Each drive wheel of a waiter robot turns on its own shaft, and this part holds that shaft's two 15 x 32 x 9 mm ball bearings on the swing arm. Measured outward along the axle from the gearmotor's face, the arm's outer face lies at 20 mm, with a 42 mm bore 14 mm deep and four M4 threads on a 54 mm circle; the bearings sit at 41 to 50 and 55 to 64 mm, a 25 mm coupling turns inside from 11 to 39 mm, and the wheel's web runs at 69 mm, with its rim's 90 mm bore round the outer end from 45 mm. The tyre's middle is at 60 mm and presses with 100 N, or about 590 N when the loaded robot leans on it; the place is indoors near wet floors, and 400 are needed a year.

The wheel load acts 40 mm outside the arm's face, so the housing is a short cantilever that must keep the bearings in line with the motor. All its working faces are round, so it is turned from 6061 aluminium bar. Seat, flange and spigot are cut in one chucking, which keeps them concentric for the coupling.

A 41.96 mm spigot enters the arm's bore by 4 mm, and a 64 mm flange, 6 mm thick, takes four screws. The body is 42 mm across and ends at 68 mm, 1 mm short of the turning web. Where it leaves the flange, 590 N x 34 mm = 20 N m on a 42/28 mm tube gives under 4 MPa.

The 28 mm bore clears the coupling by 1.5 mm all round and leaves a shoulder for the inner bearing. The seat is 31.98 mm, so the outer rings press in. A circlip groove at 64 mm closes the stack, and both bearings go in from the outer end.

The part in OpenSCAD (millimetres):

```openscad
// Bearing housing.

$fn = 96;

CLEAR = 4.5;  // M4 clearance hole, ISO 273 medium
COUPLING_Z = [11, 39];
SWING_T = 20;
HOUSING_D = 42;
HOUSING_Z = [16, 68];
FLANGE_D = 64;
FLANGE_T = 6;
FLANGE_PCD = 54;
SHOULDER_BORE = 28;
SPIGOT_D = HOUSING_D - 0.04;
BEARING_OD = 32;
BEARING_W = 9;
SPACER_L = 5;
BEARING_SEAT = BEARING_OD - 0.02;  // N7
BEARING_Z = [for (k = [0, 1]) COUPLING_Z[1] + 2 + k * (BEARING_W + SPACER_L)];
CIRCLIP_Z = BEARING_Z[1] + BEARING_W;
GROOVE_D = 33.7;
GROOVE_W = 1.3;
eps = 0.01;

module circle_of(pcd, count, first = 45) {
    for (k = [0 : count - 1])
        rotate([0, 0, first + k * 360 / count])
            translate([pcd / 2, 0, 0])
                children();
}

z0 = HOUSING_Z[0];
z1 = HOUSING_Z[1];
r = HOUSING_D / 2;
seat = BEARING_SEAT / 2;

// Half section, radius and height
outside = [
    [SPIGOT_D / 2 - 0.5, z0],
    [SPIGOT_D / 2, z0 + 0.5],
    [SPIGOT_D / 2, SWING_T],
    [FLANGE_D / 2, SWING_T],
    [FLANGE_D / 2, SWING_T + FLANGE_T],
    [r, SWING_T + FLANGE_T],
    [r, z1 - 0.5],
    [r - 0.5, z1]
];
inside = [
    [seat + 0.5, z1],
    [seat, z1 - 0.5],
    [seat, CIRCLIP_Z + GROOVE_W],
    [GROOVE_D / 2, CIRCLIP_Z + GROOVE_W],
    [GROOVE_D / 2, CIRCLIP_Z],
    [seat, CIRCLIP_Z],
    [seat, BEARING_Z[0]],
    [SHOULDER_BORE / 2, BEARING_Z[0]],
    [SHOULDER_BORE / 2, z0]
];

module housing() {
    difference() {
        rotate_extrude()
            polygon(concat(outside, inside));
        circle_of(FLANGE_PCD, 4)
            translate([0, 0, SWING_T - eps])
                cylinder(d = CLEAR, h = FLANGE_T + 2 * eps);
    }
}

housing();
```
